- Carries the power socket on top of a servo motor, facing the shaft end, and encloses the leads between them.
- Motor: a flat top with a round well, 38 across and 1.5 deep, holding a 1 mm gasket 37.4 across. Four M3 threads on a 33 mm square round the well.
- Three phase leads, an earth lead and two thin wires rise inside the well and bend forward to the socket.
- Socket: flange 41.3 square, four M3 screws on 31.8 square; rear barrel 31.75 across and 12.7 long, solder cups 3 mm beyond; a second gasket of the same size under its flange. Its metal shell must earth the block.
- Room: 60 mm above the motor, 45 wide.
- IP65. 3,000 a year.

The leads need a hollow elbow, and die casting in A380 forms it with two slides: one up from the foot, one in from the socket's face.

The socket's axis lies 33.5 above the motor, and the top, at 54 mm, is flush with its flange. The body is 37 wide round a 31 mm passage, which leaves 3 mm walls at the sides and 2.7 at the back. The face is milled bare, so the shell earths the block, and a 32 mm mouth, 13 deep, takes the barrel and thins the side walls there to 2.5.

Both gaskets get 0.8 mm of depth and are squeezed by 0.2. Under the socket that is a milled seat; under the foot, a 0.7 mm pilot in the well leaves it.

The foot is 40 square and 6 thick. Its screws would fall within the body's walls, so the rear two stand in open notches and the front two in niches under the socket. Those two go in from the side and need a stub-arm key, the price of a compact block.

The part in FreeCAD (millimetres):

```python
"""Connector block."""

import math
import FreeCAD as App
import Part
from FreeCAD import Vector

STOCK = 0.5  # on faces that are machined
DRAFT, CORE_DRAFT = 1.5, 3  # on the core up from the foot, and on the throat behind the socket, degrees
LONG_DRAFT = 1  # on deep outside walls
PITCH = {2.5: 0.45, 3: 0.5, 4: 0.7, 5: 0.8, 6: 1}
TAP_DRILL = {2.5: 2.05, 3: 2.5, 4: 3.3, 5: 4.2, 6: 5}
CLEARANCE = {3: 3.4, 4: 4.5, 5: 5.5, 6: 6.6}
WELL_D, WELL = 38, 1.5  # a bare, milled well under the connector block takes its pilot, its gasket and the earth lug
BLOCK_AT, FOOT_W, FOOT_T, FOOT_R, FOOT_PITCH = 185, 40, 6, 3, 33
BLOCK_W, BLOCK_H, BLOCK_BACK, BLOCK_R = 37, 52, 18, 4  # its top is flush with the socket's flange, and falls to this height at the back
FACE_AT, FACE_T, FACE_W, FACE_R, FACE_PITCH, SOCKET_H = 159, 6.5, 41.3, 4, 31.8, 33.5
NICHE_X, NICHE_W, NICHE_FLARE, NOTCH_Y = 13.3, 6.5, 30, 13  # upright niches for the front screws, and notches for the rear ones
ELBOW_D = BLOCK_W + 0.2  # the round wall behind the socket roofs the niches, and runs out at the socket's height
BLOCK_BORE, FACE_BORE, FACE_BORE_L, BLOCK_WALL = 31, 32, 13, 3
THROAT = ((8, -14), (14, 6), (8, 14))  # half of the passage behind the socket
GASKET_SEAT = 0.8
GASKET_SEAT_D = 38
FOOT_PILOT_D, FOOT_PILOT_H, FOOT_PILOT_EDGE = WELL_D - 0.1, WELL - GASKET_SEAT, 0.3
SOCKET_THREAD = 5.8
X, Y, Z = Vector(1, 0, 0), Vector(0, 1, 0), Vector(0, 0, 1)


def lean(depth, angle=DRAFT):
    return depth * math.tan(math.radians(angle))


def corners(width, height):
    return [(x * width / 2, y * height / 2) for x, y in ((1, 1), (-1, 1), (-1, -1), (1, -1))]


def profile(points, x, inset):
    """A wire at x through corners (y, z), or (y, z, radius) where they are rounded, drawn in by inset.

    The corners run anticlockwise, seen from +x."""
    at = [Vector(x, p[0], p[1]) for p in points]
    stops = []  # where each corner's curve starts and ends
    arcs = []
    for i, p in enumerate(points):
        before = (at[i] - at[i - 1]).normalize()
        after = (at[(i + 1) % len(at)] - at[i]).normalize()
        n1, n2 = X.cross(before), X.cross(after)
        inward = (n1 + n2) * (1 / (1 + n1.dot(n2)))
        corner = at[i] + inward * inset
        if len(p) == 3:
            radius = p[2] - inset
            reach = radius * math.tan(before.getAngle(after) / 2)
            start, end = corner - before * reach, corner + after * reach
            middle = corner + inward * radius - (n1 + n2).normalize() * radius
            stops.append((start, end))
            arcs.append(Part.Arc(start, middle, end).toShape())
        else:
            stops.append((corner, corner))
            arcs.append(None)
    edges = []
    for i, arc in enumerate(arcs):
        if arc:
            edges.append(arc)
        edges.append(Part.LineSegment(stops[i][1], stops[(i + 1) % len(stops)][0]).toShape())
    return Part.Wire(edges)


def drill_depth(size, thread):
    return round(thread + 2 * PITCH[size], 1)


def tapped(size, thread, at):
    """The room of a blind tapped hole, in from the face."""
    hole = Part.makeCylinder(size / 2, thread, at, Y)
    return hole.fuse(Part.makeCylinder(TAP_DRILL[size] / 2, drill_depth(size, thread), at, Y))


FACE_Y = FACE_AT - BLOCK_AT
FACE = Vector(0, FACE_Y, SOCKET_H)


def slab(side, width, radius, rounded):
    """The outline side, in y and z, which tapers both ways from the die's parting at x = 0; rounded picks the outer edges to round."""
    half = Part.makeLoft([profile(side, 0, 0), profile(side, width / 2, lean(width / 2, LONG_DRAFT))], True, True)
    half = half.makeFillet(radius, [e for e in half.Edges if abs(e.CenterOfMass.x - width / 2) < 0.01 and rounded(e.CenterOfMass)])
    return half.fuse(half.mirror(Vector(0, 0, 0), X)).removeSplitter()


def upright_room(height, *points):
    """A room up from z = 0 through corners (x, y), the first of them rounded."""
    base = [Vector(x, y, 0) for x, y in points]
    room = Part.Face(Part.makePolygon(base + base[:1])).extrude(Z * height)
    middle = base[0] + Z * (height / 2)
    return room.makeFillet(FOOT_R, [e for e in room.Edges if (e.CenterOfMass - middle).Length < 0.01])


def block_top(y):
    high = SOCKET_H + FACE_W / 2
    return high + (BLOCK_H - high) * (y - FACE_Y) / (BLOCK_BACK - FACE_Y)


def block_body():
    foot, sag, back, floor = FOOT_W / 2, lean(FOOT_W / 2, LONG_DRAFT), FACE_Y + FACE_T, FOOT_T - 2
    front, low, out = FACE_Y - STOCK - sag, SOCKET_H - FACE_W / 2, foot + 1
    sole, instep, niche_end = -STOCK - sag, FOOT_T + lean(FOOT_PITCH / 2, LONG_DRAFT), back + NICHE_W
    niche = upright_room(SOCKET_H, (NICHE_X, niche_end), (NICHE_X, FACE_Y), (out, FACE_Y), (out, niche_end + lean(out - NICHE_X, NICHE_FLARE)))
    niche = niche.cut(Part.makeCylinder(ELBOW_D / 2, FOOT_W, FACE, Y))
    notch = upright_room(BLOCK_H + 1, (NICHE_X, NOTCH_Y), (out, NOTCH_Y - lean(out - NICHE_X, 4)), (out, out), (NICHE_X, out))
    niches = [niche, notch] + [s.mirror(Vector(0, 0, 0), X) for s in (niche, notch)]
    neck, chin = back - 2, low + 1  # inside the face plate
    body = slab([(-foot, floor), (BLOCK_BACK, floor), (BLOCK_BACK, BLOCK_H, BLOCK_R), (neck, block_top(neck)), (neck, chin), (-foot, chin)], BLOCK_W, BLOCK_R - 1, lambda p: p.z > chin and p.y > back)
    body = body.cut(niches)
    body = body.fuse(slab([(front, low), (back, low), (back, block_top(back)), (front, block_top(front))], FACE_W, FACE_R, lambda p: abs(p.z - SOCKET_H) > FACE_W / 4))
    body = body.fuse(slab([(-foot, sole), (foot, sole), (foot, instep), (-foot, instep)], FOOT_W, FOOT_R, lambda p: abs(p.y) > foot / 2))
    return body.removeSplitter()


def throat(y, radius, inset):
    """The passage's outline at y, drawn in by inset: its sides are chords of a circle."""
    radius -= inset
    points = list(THROAT) + [(-x, z) for x, z in reversed(THROAT)]
    chords = []
    for (x0, z0), (x1, z1) in zip(points, points[1:] + points[:1]):
        distance = (x0 * z1 - x1 * z0) / math.hypot(x1 - x0, z1 - z0) - inset
        middle, half = math.atan2(x0 - x1, z1 - z0), math.acos(distance / radius)
        chords.append((middle - half, middle + half))

    def point(angle):
        return Vector(radius * math.cos(angle), y, SOCKET_H + radius * math.sin(angle))

    edges = []
    for (start, end), (following, _) in zip(chords, chords[1:] + chords[:1]):
        gap = (following - end) % (2 * math.pi)
        edges.append(Part.LineSegment(point(start), point(end)).toShape())
        edges.append(Part.Arc(point(end), point(end + gap / 2), point(following)).toShape())
    return Part.Wire(edges)


def block_cores():
    """The two rooms that the slides form: up from the foot, and in from the face."""
    bore, mouth, height, step = BLOCK_BORE / 2, FACE_BORE / 2 - 0.15, BLOCK_H - BLOCK_WALL, FACE_BORE_L - STOCK
    upright = Part.makeCone(bore, bore - lean(height + 2), height + 2, Vector(0, 0, -2))
    upright = upright.makeFillet(3, [e for e in upright.Edges if abs(e.CenterOfMass.z - height) < 0.01])
    start, end = FACE_Y + step - 1, -3
    level = Part.makeLoft([throat(start, mouth - 1, 0), throat(end, mouth - 1, lean(end - start, CORE_DRAFT))], True, True)
    return upright, level


pilot = Part.makeCylinder(FOOT_PILOT_D / 2, FOOT_PILOT_H + 2, Vector(0, 0, -FOOT_PILOT_H))
pilot = pilot.makeChamfer(FOOT_PILOT_EDGE, [e for e in pilot.Edges if abs(e.CenterOfMass.z + FOOT_PILOT_H) < 0.01])

block = block_body()
block = block.cut(Part.makeBox(2 * FOOT_W, 2 * FOOT_W, 3, Vector(-FOOT_W, -FOOT_W, -3)))
block = block.fuse(pilot).removeSplitter()
for core in block_cores():
    block = block.cut(core)

# this face stays bare: the socket's shell earths the block through it
block = block.cut(Part.makeBox(2 * FOOT_W, 2, 2 * FOOT_W, FACE + Vector(-FOOT_W, -2, -FOOT_W)))
block = block.cut(Part.makeCylinder(GASKET_SEAT_D / 2, GASKET_SEAT, FACE, Y))
block = block.cut(Part.makeCylinder(FACE_BORE / 2, FACE_BORE_L, FACE, Y))
for x, z in corners(FACE_PITCH, FACE_PITCH):
    block = block.cut(tapped(3, SOCKET_THREAD, FACE + Vector(x, 0, z)))
for x, y in corners(FOOT_PITCH, FOOT_PITCH):
    block = block.cut(Part.makeCylinder(CLEARANCE[3] / 2, FOOT_T + 2, Vector(x, y, -1)))

result = block.removeSplitter()
Part.show(result)
```
